Close the lower end of a hollow robot spindle round the air tubes that leave it.

The bore is 14 mm, with a 0.5 mm chamfer at the tip. Three polymer tubes of 4 mm pass through, evenly spaced on a 6.6 mm circle about the spindle's axis. They run free for more than half a metre above, and the spindle turns up to one full turn each way. Your part must hold them at the tip, so that the twist spreads over that length.

The spindle's inside is kept about 1 kPa below the room's pressure; grease and dust must not come out over the product. Nothing may stand out below the tip. A fitter should be able to push the part in by hand, and pull it when tubes are changed. 2,000 a year, one per robot.

Sealing the bore and gripping three tubes at once calls for something that gives: a nitrile disc, held by its own squeeze, with no fastener.

It is 14.5 mm across, so the 14 mm bore presses it by 0.25 mm all round. The chamfer at the tip helps it in. The three holes are 3.85 mm for 4 mm tubes, enough to hold them while the tubes can still be pushed through.

A thickness of 4 mm gives the tubes a length of grip equal to their diameter and stays inside the spindle.

The holes leave webs of 5.72 - 3.85 = 1.9 mm between them and 2.0 mm to the rim. That is half the thickness; a punch would push such webs aside and cut tapered holes. The disc is therefore laser cut from sheet.

CAD program (FreeCAD, mm):

```python
"""Quill plug."""

import math
import FreeCAD as App
import Part
from FreeCAD import Vector

TOOL_TUBE_D = 4
TOOL_TUBE_PCD = 6.6
QUILL_PLUG_D = 14.5
GROMMET_T = 4
GROMMET_PINCH = 0.15


def polar(radius, angle, centre=(0, 0)):
    return centre[0] + radius * math.cos(math.radians(angle)), centre[1] + radius * math.sin(math.radians(angle))


def circle_of(pcd, count, start=0, centre=(0, 0)):
    return [polar(pcd / 2, start + 360 * k / count, centre) for k in range(count)]


TOOL_TUBES = circle_of(TOOL_TUBE_PCD, 3, 30)

# shuts the quill's bore round the tool tubes
plug = Part.makeCylinder(QUILL_PLUG_D / 2, GROMMET_T)
plug = plug.cut([Part.makeCylinder((TOOL_TUBE_D - GROMMET_PINCH) / 2, GROMMET_T, Vector(x, y, 0))
                 for x, y in TOOL_TUBES])

result = plug
Part.show(result)
```
